- The plate on which a robot with a MIG torch grows steel rods. The first beads are welded straight onto it.
- Datum: the robot's swing axis on the floor, x forward.
- Build area: a circle 800 mm across, with its centre at x = 1,080 mm.
- Robot's platform: ends at x = 510 mm. The plate lies loose on the floor in front of it.
- Welding return: up to 250 A, through a clamp on a small steel lug, 40 mm long, welded on at (690, -432).
- Handling: two people lift it out with the work, so 45 kg at most when empty.
- One for each machine, 450 a year.

Steel rods need a steel base that they fuse to and that carries the current, so this is plain S235, unpainted. Laser cutting gives the whole sheet in one step; its four handles are welded on after that.

- It runs from x = 560 to 1,760 mm and from y = -470 to 510 mm, so 1,200 x 980 mm. That leaves 50 mm to the platform and at least 70 mm round the build circle.
- The near corner lies outside the circle. The return lug fits there, 580 mm from the circle's centre, out of the torch's way.
- Thickness follows from the lift: 1.2 × 0.98 × 0.004 m × 7,850 kg/m³ = 37 kg. At 5 mm it would be 46 kg, over the limit.
- Corners are rounded by 4 mm for the hands.
- A bare sheet would give those hands no hold: it lies flat on the floor, and fingers can't get under it. So it has four handles of 12 mm round steel, each 140 mm long and 60 mm high, welded on along its sides at x = 810 and 1,510 mm, y = -445 and 485 mm. They leave 48 mm of height for the fingers, stand at least 80 mm outside the build circle and bring the plate to 38 kg, still under the limit.
- The price of 4 mm is that weld heat can bow the plate; how far is to be tested.

The model, in build123d:

```python
"""Build plate."""

import math
from build123d import *

def outline(*corners):
    """A flat shape through corners (u, v) or (u, v, radius)."""
    points, runs = [Vector(*c[:2]) for c in corners], []
    for k, corner in enumerate(corners):
        at = points[k]
        back, on = (points[k - 1] - at).normalized(), (points[(k + 1) % len(points)] - at).normalized()
        radius, half = sum(corner[2:]), math.radians(back.get_angle(on)) / 2
        reach = radius / math.tan(half)
        runs.append((at + back * reach, at + (back + on).normalized() * (radius / math.sin(half) - radius), at + on * reach) if radius else (at,))
    edges = [Edge.make_three_point_arc(*run) for run in runs if len(run) == 3]
    edges += [Edge.make_line(a[-1], b[0]) for a, b in zip(runs, runs[1:] + runs[:1]) if (a[-1] - b[0]).length > 1e-6]
    return Face(Wire(edges))


def oblong(u0, u1, v0, v1, radius=0):
    return outline((u0, v0, radius), (u1, v0, radius), (u1, v1, radius), (u0, v1, radius))


BUILD_PLATE = (560, 1760, -470, 510)
BUILD_PLATE_THICK = 4
HANDLE_ROD, HANDLE_LENGTH, HANDLE_HEIGHT, HANDLE_BEND = 12, 140, 60, 18  # the bend is measured to the rod's middle line
HANDLES = [(x, y) for x in (810, 1510) for y in (-445, 485)]  # outside the build circle


def handle():
    """Round steel bent to a bow along x; its feet stand on z = 0."""
    half, top = (HANDLE_LENGTH - HANDLE_ROD) / 2, HANDLE_HEIGHT - HANDLE_ROD / 2
    short = HANDLE_BEND * (1 - math.sqrt(0.5))
    left = [(-half, 0, 0), (-half, 0, top - HANDLE_BEND), (short - half, 0, top - short), (HANDLE_BEND - half, 0, top)]
    right = [(-x, y, z) for x, y, z in left[::-1]]
    path = Wire([Edge.make_line(*left[:2]), Edge.make_three_point_arc(*left[1:]), Edge.make_line(left[-1], right[0]), Edge.make_three_point_arc(*right[:3]), Edge.make_line(*right[2:])])
    return Solid.sweep(Face(Wire.make_circle(HANDLE_ROD / 2, Plane(left[0]))), path)


with BuildPart() as plate:
    extrude(oblong(*BUILD_PLATE, 4), BUILD_PLATE_THICK, dir=(0, 0, 1))
    add([handle().moved(Pos(x, y, BUILD_PLATE_THICK)) for x, y in HANDLES])  # welded on

result = plate.part
```
